A glass lifter's suction cups are bolted to hollow cross bars, 60 x 40 mm with 3 mm walls. An M10 bolt passes through the bar's 40 mm height, and the two cheeks of the cup's aluminium seat, 41 mm apart, straddle the bar and are drawn together by it. This sleeve is welded into 20 mm holes in both walls and lines the bolt's path so that tightening doesn't crush the bar. One cup may carry 1 kN. The bar is painted, and 2,400 sleeves are needed a year.

Without a sleeve, the bolt would pull the bar's two 3 mm walls together and never stay tight. The sleeve is 40.9 mm long, so the cheeks close on it after only 0.1 mm and the clamping force runs through solid steel. That holds only while its ends are bare: a usual coat of paint, 0.06 to 0.08 mm on each end, adds 0.12 to 0.16 mm, so the seat wouldn't go on, and paint squeezed under the cheeks would creep and let the bolt slacken. So a 24 mm masking disc covers each end and its weld while the bar is painted. A thin wipe of wax then keeps rust off the bare steel, and squeezes out as the bolt is tightened.

It is turned from S235 bar, 19.8 mm outside with an 11 mm bore for the M10 bolt. That leaves a 4.4 mm wall and enough diameter for a sound weld.

The sleeve stands out only 0.45 mm on each side, so a normal fillet weld would foul the cheeks. A 2 mm chamfer on each outer edge makes a groove for the weld instead, which can then be dressed flush.

The model, in FreeCAD:

```python
"""Cup sleeve."""

import FreeCAD as App
import Part
from FreeCAD import Vector

FIT = 0.2  # play of plates and tubes that are fitted up for welding
BAR_H = 40
CUP_BOLT_HOLE = 11
CUP_SLEEVE_D, CUP_SLEEVE_EDGE = 20, 2  # a sleeve in each hole takes the cup bolt's pull; its chamfers hold the welds
SEAT_SLOT = BAR_H + 1
CUP_SLEEVE_L = SEAT_SLOT - 0.1  # no room for paint: the ends and their welds are masked when the bar is painted

sleeve = Part.makeCylinder((CUP_SLEEVE_D - FIT) / 2, CUP_SLEEVE_L)
rims = [e for e in sleeve.Edges if isinstance(e.Curve, Part.Circle)]
sleeve = sleeve.makeChamfer(CUP_SLEEVE_EDGE, rims)
hole = Part.makeCylinder(CUP_BOLT_HOLE / 2, CUP_SLEEVE_L + 2, Vector(0, 0, -1))

result = sleeve.cut(hole)
Part.show(result)
```
